Inside a small servo, a cross shaft joins two worm stages: it carries a driven wheel and a driving worm. We need 10,000 axles a year.

Positions run along the axle from the worm's middle.
- Brass worm: bore 1.0, from -1.8 to 1.8.
- Acetal wheel: bore 1.0, from 6.95 to 9.25.
- Both must be located lengthwise and turn with the axle. They are pushed on from opposite ends.
- Bearings: plastic half-round seats of 1.0 mm diameter, 1.0 long, with closed ends at -3.45 and 12.2 that take the thrust. End play about 0.2 mm.
- Between the seats a way of 1.5 mm diameter is free.
- 1,750 rpm; at stall about 1.3 mN·m between wheel and worm, and 2 N of thrust either way.
- Greased, in rooms that can be damp.

At 10,000 a year I head the axle from stainless wire of 1.3 mm and reduce both ends, which leaves a collar in the middle. The collar is 5.15 mm long, the distance between worm and wheel, so each gear stops against it. Both ends are also 5.15 mm long and alike, so the axle can't be fitted the wrong way round.

The gears slip over seats of 0.98 mm. Only the last 1.5 mm before the collar is knurled, to 1.02 over the crests, and grips the 1.0 bores. Stall torque puts 16 x 1.3 / (π x 0.98³) = 7 MPa into the seat, so torsion doesn't set the diameter.

The journals are 0.9 mm, which leaves 0.1 in the seats. The whole length is 15.45 mm against 15.65 between the closed ends. Heading doesn't hold that length closely enough, so the ends are headed long and ground.

The model, in OpenSCAD:

```openscad
// Axle, along Z from its end on the worm's side; the worm's middle is at z = 3.35.

$fn = 96;

WHEEL_Y = 6.95;
CROSS_WORM_L = 3.6;
TIP_CHAMFER = 0.1;
COLLAR_D = 1.3;
COLLAR_L = WHEEL_Y - CROSS_WORM_L / 2;
AXLE_END_L = 5.15;
AXLE_L = COLLAR_L + 2 * AXLE_END_L;
AXLE_TIP_D = 0.9;  // journals
AXLE_TIP_L = 1.25;
GEAR_BORE = 1;
GEAR_SLIP = 0.02;
KNURL_PRESS = 0.02;
KNURL_L = 1.5;
LEAD_IN = 0.3;

// Radius and height from one end to the other: at each end of the collar a knurl, a seat with its lead-in, and a journal.
module axle_profile() {
    tip = AXLE_TIP_D / 2;
    seat = (GEAR_BORE - GEAR_SLIP) / 2;
    crest = (GEAR_BORE + KNURL_PRESS) / 2;
    knurl = AXLE_END_L - KNURL_L;
    half = [
        [0, 0], [tip - TIP_CHAMFER, 0], [tip, TIP_CHAMFER], [tip, AXLE_TIP_L], [seat, AXLE_TIP_L + LEAD_IN],
        [seat, knurl - TIP_CHAMFER], [crest, knurl], [crest, AXLE_END_L], [COLLAR_D / 2, AXLE_END_L]
    ];
    polygon(concat(half, [for (i = [len(half) - 1 : -1 : 0]) [half[i][0], AXLE_L - half[i][1]]]));
}

rotate_extrude()
    axle_profile();
```
